- Carries the turn of a lens's outer aperture ring to a brass drive ring inside. One per lens, 5,000 a year.
- It lies radially; all radii are from the lens axis.
- Drive ring: outside at 16.98 mm, bore at 14.5 mm, tapped M1.6 through. A glass lies inside the bore, so nothing may stick out there.
- Housing wall from 17 to 19.5 mm, with a slot 3 mm high along which the screw travels 84°.
- Aperture ring: bore at 19.5 mm, with an axial keyway 2.7 mm wide, whose rounded bottom reaches 22.65 mm radius at its middle. It slides on after the screw is in.
- Fitted from outside. Take 0.1 N m as the worst torque, from sticking blades.

A plain pin would need a press fit in a thin ring, so this is a screw with a long cylindrical head that does the driving. The head is 2.6 mm across, which leaves 0.05 mm at each side in the keyway and 0.2 mm in the housing slot. At 4.6 mm long it reaches 21.6 mm radius: 2.1 mm of it works in the keyway, and it stays clear of the bottom.

The shank is M1.6 and 2.4 mm long, just short of the drive ring's bore.

At 0.1 N m the head takes 100 / 20.5 = 5 N, 3.6 mm out from the thread. Even if the head's seat gave no support, the 1.17 mm thread core would bend at about 110 MPa, which cold-headed C10C steel stands. It is headed with no undercut and zinc plated, and has a 0.4 mm screwdriver slot across the top.

The model, in CadQuery:

```python
"""Coupling screw. Z = 0 is the head's seat on the drive ring, at 16.98 mm radius; +Z points away from the lens axis."""

import cadquery as cq

SCREW = 1.6
COUPLING_D = 2.6
COUPLING_H = 4.6
COUPLING_L = 2.4
DRIVER_W = 0.4
DRIVER_H = 0.7

screw = (
    cq.Workplane("XY")
    .circle(COUPLING_D / 2)
    .extrude(COUPLING_H)
    .union(cq.Workplane("XY").circle(SCREW / 2).extrude(-COUPLING_L))
    .cut(
        cq.Workplane("XY", origin=(0, 0, COUPLING_H))
        .box(COUPLING_D, DRIVER_W, 2 * DRIVER_H)
    )
)

result = screw
```
